This block joins a wafer fork to the arm that carries it. Origin: its middle, on the fork's centreline, at its underside; the fork points to −x.

- Arm: a tongue 39.9 wide and 7 thick enters from −y, to y −31, at height 6; M4 screws at x ±13.5, y −49 and −37.
- Fork: two prongs lie at height 6, x −76 to −32, y ±7 to ±20.95; M4 screws at x −69 and −39, y ±14. The fork's back is 74 wide, at x −76.
- Hood: 58 × 114, at height 19; M2.5 at (±25.5, ±53.5).
- Front cap: at height 16.5; M3 at (−46, ±31).
- Earth wire: M4 at (−12, 42).

A vacuum tube runs inside from tongue to fork. Another hand passes 10 mm below. Load: 3 kg at x −332. Clean air; 200 a year.

Tongue and prongs both lie at height 6, so the block is a tray with one 6 mm floor, milled from solid 6061-T6 from above. The floor takes all the M4 threads, one and a half diameters deep.

The tray's walls do the aligning. Its pocket is 40 mm wide at the tongue and 42 at the prongs, which leaves 0.05 mm to either side of each. It is open at the −y end and at the front, so both slide in, and the tube lies between them.

The main body is 58 × 114 × 19 mm to match the hood. A nose 70 wide and 16.5 high runs forward to x −75.5, 0.5 short of the fork's back, and widens there to 74.

The load twists the body with 29.4 N × 0.332 m = 9.8 N m. Its open section has about 10,500 mm⁴, so the 9 mm walls see some 8 MPa.

The model, in FreeCAD:

```python
"""Upper wrist block."""

import math
import FreeCAD as App
import Part
from FreeCAD import Vector

PITCH = {2: 0.4, 2.5: 0.45, 3: 0.5, 4: 0.7, 5: 0.8, 6: 1}  # ISO 261 coarse threads
CORNER_R = 1.7  # what a 1/8 inch cutter leaves


def grid(xs, ys):
    return [(x, y) for x in xs for y in ys]


def both(size, middle=0):
    return middle - size, middle + size


def across_x(half):
    """An outline from its half above the x axis."""
    return [*half, *[(x, -y, *r) for x, y, *r in reversed(half) if y]]


def across_y(half):
    """An outline from its half right of the y axis."""
    return [*half, *[(-x, y, *r) for x, y, *r in reversed(half) if x]]


def above(points, z):
    """Places on a face that looks up."""
    return [Vector(x, y, z) for x, y in points]


SEAM_GAP = 0.5
HAND_HALF = 29
HAND_FLOOR = 6
WRIST_HALF = 57
WRIST_H = 19
WRIST_ROOM = 20
TONGUE_SCREWS = grid(both(13.5), (-49, -37))
HOOD_SCREWS = grid(both(25.5), both(53.5))
NOSE_X, NOSE_HALF, NOSE_H, NOSE_ROOM, GUSSET = -76, 35, 16.5, 21, 11
NOSE_FRONT, NOSE_RIB = NOSE_X + SEAM_GAP, 5
NOSE_CAP_SCREWS = grid((-46,), both(31))
HAND_BONDS = [(-12, 42, -90), (-12, -42, 90)]  # places for an earth wire's thread, with the way that the wire leaves; this block has the first
HOLDER_HALF = 37
PRONG_SCREWS = grid((7, 37), both(14))


def outline(corners, z):
    """A face at height z through corners (x, y), or (x, y, radius) where they are rounded."""
    bends = []
    for before, (x, y, *radius), after in zip([corners[-1], *corners], corners, [*corners[1:], corners[0]]):
        corner, r = Vector(x, y, z), sum(radius)
        back, on = [(Vector(p[0], p[1], z) - corner).normalize() for p in (before, after)]
        if r:
            half = back.getAngle(on) / 2
            middle = corner + (back + on).normalize() * (r * (1 / math.sin(half) - 1))
            reach = r / math.tan(half)
            bends.append((corner + back * reach, middle, corner + on * reach))
        else:
            bends.append((corner, corner, corner))
    edges = []
    for (start, middle, end), following in zip(bends, bends[1:] + bends[:1]):
        if (end - start).Length > 1e-6:
            edges.append(Part.Arc(start, middle, end).toShape())
        if (following[0] - end).Length > 1e-6:
            edges.append(Part.LineSegment(end, following[0]).toShape())
    return Part.Face(Part.Wire(edges))


def pad(corners, low, high):
    return outline(corners, low).extrude(Vector(0, 0, high - low))


def drilled(places, d, depth):
    return [Part.makeCylinder(d / 2, depth, place - Vector(0, 0, depth)) for place in places]


def tapped(places, m, depth):
    """A blind thread; the tap drill runs on under it."""
    return drilled(places, m, depth) + drilled(places, m - PITCH[m], depth + 2 * PITCH[m])


NOSE = across_x([(-HAND_HALF, NOSE_HALF + GUSSET), (-HAND_HALF - GUSSET, NOSE_HALF, 5), (NOSE_FRONT + NOSE_RIB, NOSE_HALF, CORNER_R), (NOSE_FRONT + NOSE_RIB, HOLDER_HALF), (NOSE_FRONT, HOLDER_HALF)])
NOSE_ROOM_CORNERS = across_x([(-WRIST_ROOM, NOSE_ROOM), (NOSE_FRONT + 1, NOSE_ROOM), (NOSE_FRONT - 1, NOSE_ROOM + 2)])
PRONG_HOLES = [(x + NOSE_X, y) for x, y in PRONG_SCREWS]


def nose_holes(bond):
    return drilled(above([*PRONG_HOLES, bond[:2]], HAND_FLOOR), 4, HAND_FLOOR) + tapped(above(NOSE_CAP_SCREWS, NOSE_H), 3, 6.5)


block = Part.makeBox(2 * HAND_HALF, 2 * WRIST_HALF, WRIST_H, Vector(-HAND_HALF, -WRIST_HALF, 0))
block = block.fuse(pad(NOSE, 0, NOSE_H)).removeSplitter()
block = block.cut(pad([*across_y([(WRIST_ROOM, 1.5 - WRIST_HALF), (WRIST_ROOM + 2.5, -WRIST_HALF - 1)])[::-1], (WRIST_ROOM, 50, 7), (-WRIST_ROOM, 50, 7), *NOSE_ROOM_CORNERS], HAND_FLOOR, WRIST_H))

holes = nose_holes(HAND_BONDS[0])
holes += drilled(above(TONGUE_SCREWS, HAND_FLOOR), 4, HAND_FLOOR)
holes += tapped(above(HOOD_SCREWS, WRIST_H), 2.5, 6.5)
for hole in holes:
    block = block.cut(hole)

result = block.removeSplitter()
Part.show(result)
```
